- Closes one side of a walking robot's body and ties its floors and ends together. It must come off for repairs.
- Datum: x = 0 at mid-length; z = 0 at the lower deck's mid-plane.
- Decks at z = 0 and 30.5: tabs 24 × 3 mm at x = 0, and M3 nuts held in their edges at x = ±32.5.
- Cross members at x = ±32.5: tabs 9.5 mm high, 3 mm thick, centred on z = 15.25.
- Shelves at z = 58.5 and 78.5: tabs 14 × 3 mm at x = 0, 2 mm long.
- End plates: inner faces at x = ±57, 3 mm thick, each with a slot 51.3 × 3.3 mm centred on z = 59.5, and 3.4 mm holes 36 mm above and below that.
- Room: z = −15 (legs swing below) to z = 110.
- Load: robot of 550 g, lifted by its walls.
- 40 a year, alike for both sides.

Six pieces plug into this wall and two plates close its ends, so accurate slots matter more than strength. Laser-cut 3 mm birch plywood gives them in one cut, at little weight.

The panel is 114 × 115.5 mm with 6 mm corners, from z = −8 to 107.5. Every slot is 0.3 mm larger than its tab each way. Four 3.4 mm holes let M3 screws into the nuts of the two decks; the cross members and shelves are only plugged in, so the wall pulls straight off once these screws and the end plates are gone.

At each end a 51 mm tab goes through the end plate, with a T-slot above and below it. An M3 × 12 screw reaches 9 mm past the 3 mm plate, so the slot is 10 mm deep. The nut's pocket starts 3.5 mm from the edge, and two small nibs crush on the nut's flats and keep it in until its screw arrives.

The outline is symmetrical end to end, so one piece serves both sides.

CAD program (build123d, mm):

```python
"""Side wall. y is the height above the middle of its end tabs."""

from build123d import *

PLY = 3                              # body
LEG_PLY = 5                          # legs and feet
PLAY = 0.3                           # of a tab in its slot
LEAD_IN = 0.8                        # chamfer on the corners of every tab
M3_HOLE = 3.4
T_SLOT_DEPTH, T_SLOT_W = 10, 3.3     # takes an M3 x 12 through one sheet
T_NUT_AT = 3.5                       # from the sheet's edge to the nut
T_NUT_POCKET = (2.3, 5.7)            # an ISO 4032 M3 nut is pressed in, and can't turn
T_NIB_GAP, T_NIB_R = 5.2, 1          # two nibs crush on the nut's flats and keep it until its screw comes
GROMMET_LIP = 1.2
EYELET_FLANGE = 0.3
EAR_GAP = GROMMET_LIP + EYELET_FLANGE
BAR_FACE = 17.5
LEG_L = 43
LEG_LIFT = 1                         # lower edge above the ankle axis
FRAME_AXIS = 14                      # ankle axis above the foot
ANKLE_Z = LEG_PLY + FRAME_AXIS
LEG_TOP = ANKLE_Z + LEG_LIFT + LEG_L
HIP_DECK_Z = LEG_TOP + BAR_FACE + EAR_GAP + PLY / 2
DECK_RISE = 30.5
UPPER_DECK_Z = HIP_DECK_Z + DECK_RISE
CROSS_Z = HIP_DECK_Z + DECK_RISE / 2
SWITCH_SHELF_Z = UPPER_DECK_Z + 28
BATTERY_SHELF_Z = SWITCH_SHELF_Z + 20
WALL_L, WALL_H, WALL_R = 114, 115.5, 6
RIM_Z = HIP_DECK_Z - 8 + WALL_H
END_TAB, END_TAB_Z, END_SCREW_PITCH = 51, RIM_Z - 48, 72
DECK_TAB, DECK_SCREW_PITCH = 24, 65
CROSS_TAB = 9.5                      # two cross members stand between the decks
SHELF_TAB = 14


def t_slot():
    """Channel for an M3 screw and pocket for its nut, running along +x from a sheet's edge."""
    with BuildSketch(mode=Mode.PRIVATE) as slot:
        Rectangle(T_SLOT_DEPTH, T_SLOT_W, align=(Align.MIN, Align.CENTER))
        with Locations((T_NUT_AT, 0)):
            Rectangle(*T_NUT_POCKET, align=(Align.MIN, Align.CENTER))
        with Locations((T_NUT_AT + T_NUT_POCKET[0] / 2, 0)):
            with GridLocations(0, T_NIB_GAP + 2 * T_NIB_R, 1, 2):
                Circle(T_NIB_R, mode=Mode.SUBTRACT)
    return slot.sketch


def tab_strip(width, height):
    """A strip that ends in tabs, with a lead-in at each corner."""
    with BuildSketch(mode=Mode.PRIVATE) as strip:
        Rectangle(width, height)
        chamfer(strip.vertices(), LEAD_IN)
    return strip.sketch


slot, tabs = t_slot(), tab_strip(WALL_L + 2 * PLY, END_TAB)
with BuildPart() as wall:
    with BuildSketch():
        with Locations((0, RIM_Z - WALL_H / 2 - END_TAB_Z)):
            RectangleRounded(WALL_L, WALL_H, WALL_R)
        add(tabs)
        with GridLocations(0, END_SCREW_PITCH, 1, 2):
            with PolarLocations(-WALL_L / 2, 2):
                add(slot, mode=Mode.SUBTRACT)
        with Locations((0, HIP_DECK_Z - END_TAB_Z), (0, UPPER_DECK_Z - END_TAB_Z)):
            Rectangle(DECK_TAB + PLAY, PLY + PLAY, mode=Mode.SUBTRACT)
        with Locations((0, BATTERY_SHELF_Z - END_TAB_Z), (0, SWITCH_SHELF_Z - END_TAB_Z)):
            Rectangle(SHELF_TAB + PLAY, PLY + PLAY, mode=Mode.SUBTRACT)
        with Locations((0, CROSS_Z - END_TAB_Z)):
            with GridLocations(DECK_SCREW_PITCH, 0, 2, 1):
                Rectangle(PLY + PLAY, CROSS_TAB + PLAY, mode=Mode.SUBTRACT)
    extrude(amount=PLY)
    with Locations((0, CROSS_Z - END_TAB_Z)):
        with GridLocations(DECK_SCREW_PITCH, DECK_RISE, 2, 2):
            Hole(M3_HOLE / 2)

result = wall.part
```
